Two lift arms carry the camera tube of a sewer crawler. We need the piece that joins tube and arms.

Datum: the tube's axis, at the middle of its seat; x across, z up.

The seat is 58.08 mm in diameter and 20 mm long, with a 60 mm shoulder in front. At its underside, at mid-length, is a 4.5 mm dimple, 1 mm deep, for locking. The arms pivot on a line 9 mm above the axis. Their bushes' inner faces are at x ±52.5, and each turns on a shoulder screw with an M6 thread 9.5 mm long. Lamp cables pass above and below, so stay within 40 mm of the axis there.

A knock on the camera loads each pivot with up to 700 N, mostly fore and aft, at x ±56.5. The piece works under water and in grit. Quantity: 120 a year.

A ring with a cross-bar does the job, milled from 6061-T6 and anodised for the sewage. Outline and bore are cut in one set-up, which keeps the ring square to the bar.

The 58 mm bore presses onto the 58.08 mm seat until it meets the shoulder. An M4 set screw from below enters the dimple, so the ring cannot turn if the press fit relaxes. The ring is 66 mm outside, a 4 mm wall that stays inside the cables.

The bar is 20 mm wide and 22 mm high. At the ring, 700 N x 23.5 mm = 16.5 N m gives 16,500/(22 x 20²/6) = 11 MPa. Radii of 5.5 mm blend it into the ring. Its ends, at ±52.3 mm, leave the bushes 0.2 mm each, and their M6 threads are 11.5 mm deep.

The model, in build123d:

```python
"""Yoke. The origin lies on the tube's axis, 48.8 mm behind the middle of the seat; y points back."""

import math
from typing import NamedTuple
from build123d import *

EAST = (1, 0, 0)
BACK = (0, 1, 0)
UP = (0, 0, 1)
BOTH = (1, -1)
COARSE = {1.6: 0.35, 2: 0.4, 2.5: 0.45, 3: 0.5, 4: 0.7, 5: 0.8, 6: 1, 8: 1.25}
LEAD_IN = 0.5


class Bore(NamedTuple):
    """A hole that starts at a point and runs one way. kind: drill, flat (flat bottom), ream, seat (bored, H7) or tap."""
    at: tuple
    way: tuple
    d: float
    depth: float
    kind: str = "drill"
    through: bool = False
    mouth: float = 0  # diameter of a 90 degree countersink or lead-in
    fine: float = 0  # pitch of a fine thread

    @property
    def pitch(self):
        return self.fine or COARSE[self.d]

    def point(self, depth):
        return tuple(a + w * depth for a, w in zip(self.at, self.way))


def tapped(at, way, d, depth, through=False, fine=0):
    return Bore(at, way, d, depth, "tap", through, 0, fine)


def seat(at, way, d, depth, through=False, lead=LEAD_IN):
    return Bore(at, way, d, depth, "seat", through, d + 2 * lead if lead else 0)


def drill(bores):
    """Cuts the holes into the part that is being built."""
    tools = []
    for b in bores:
        r, sink = b.d / 2, max(b.mouth - b.d, 0) / 2
        steps = [(0, 0), (r + sink, 0), *[(r, sink)] * (sink > 0), (r, b.depth)]
        if b.kind == "tap" and not b.through:
            steps += [(r - b.pitch / 2, b.depth), (r - b.pitch / 2, b.depth + 2 * b.pitch)]
        if b.kind == "ream" and not b.through:
            steps += [(r - 0.1, b.depth), (r - 0.1, b.depth + 0.6)]
        section = Face(Wire.make_polygon([(x, 0, z) for x, z in (*steps, (0, steps[-1][1]))]))
        tools.append(Solid.revolve(section, 360, Axis.Z).moved(Plane(b.at, z_dir=b.way).location))
    add(tools, mode=Mode.SUBTRACT)


def slab(shape, plane, start, end, mode=Mode.ADD):
    """Extrudes a flat sketch between two heights over a plane."""
    faces = [plane.offset(start).location * f for f in shape.faces()]
    extrude(faces, amount=end - start, dir=plane.z_dir, mode=mode)


def oblong(half, start, end, r=0):
    """A rectangle, symmetric across its first axis, with corner radius r."""
    with BuildSketch() as shape:
        with Locations((0, (start + end) / 2)):
            RectangleRounded(2 * half, end - start, r) if r else Rectangle(2 * half, end - start)
    return shape.sketch


def polar(r, degrees):
    return r * math.cos(math.radians(degrees)), r * math.sin(math.radians(degrees))


END_VIEW = Plane((0, 0, 0), x_dir=EAST, z_dir=BACK)  # heights over it are y; its second axis is -z
ARM_PIVOT = (86, 70)
LIFT_LENGTH = 258
LIFT_ANGLE = 58.5
LIFT_REACH = polar(LIFT_LENGTH, 180 - LIFT_ANGLE)
CAMERA_Z = 281  # over the axles
YOKE_PIVOT = (ARM_PIVOT[0] + LIFT_REACH[0], ARM_PIVOT[1] + LIFT_REACH[1] - CAMERA_Z)
TUBE_SEAT_D = 58
YOKE_W, YOKE_RING_D, YOKE_HALF, YOKE_BAR, YOKE_BLEND = 20, 66, 52.3, (-1, 21), 5.5
YOKE_Y = (YOKE_PIVOT[0] - YOKE_W / 2, YOKE_PIVOT[0] + YOKE_W / 2)
YOKE_BORES = [seat((0, YOKE_Y[0], 0), BACK, TUBE_SEAT_D, YOKE_W, True), *[tapped((s * YOKE_HALF, *YOKE_PIVOT), (-s, 0, 0), 6, 11.5) for s in BOTH],
              tapped((0, YOKE_PIVOT[0], -YOKE_RING_D / 2), UP, 4, (YOKE_RING_D - TUBE_SEAT_D) / 2 + 0.3, True)]

with BuildSketch() as shape:
    Circle(YOKE_RING_D / 2)
    add(oblong(YOKE_HALF, -YOKE_BAR[1], -YOKE_BAR[0], 2))
    fillet([v for v in shape.vertices() if abs(v.X) < YOKE_RING_D / 2 + 1], YOKE_BLEND)
with BuildPart() as yoke:
    slab(shape.sketch, END_VIEW, *YOKE_Y)
    drill(YOKE_BORES)

result = yoke.part
```
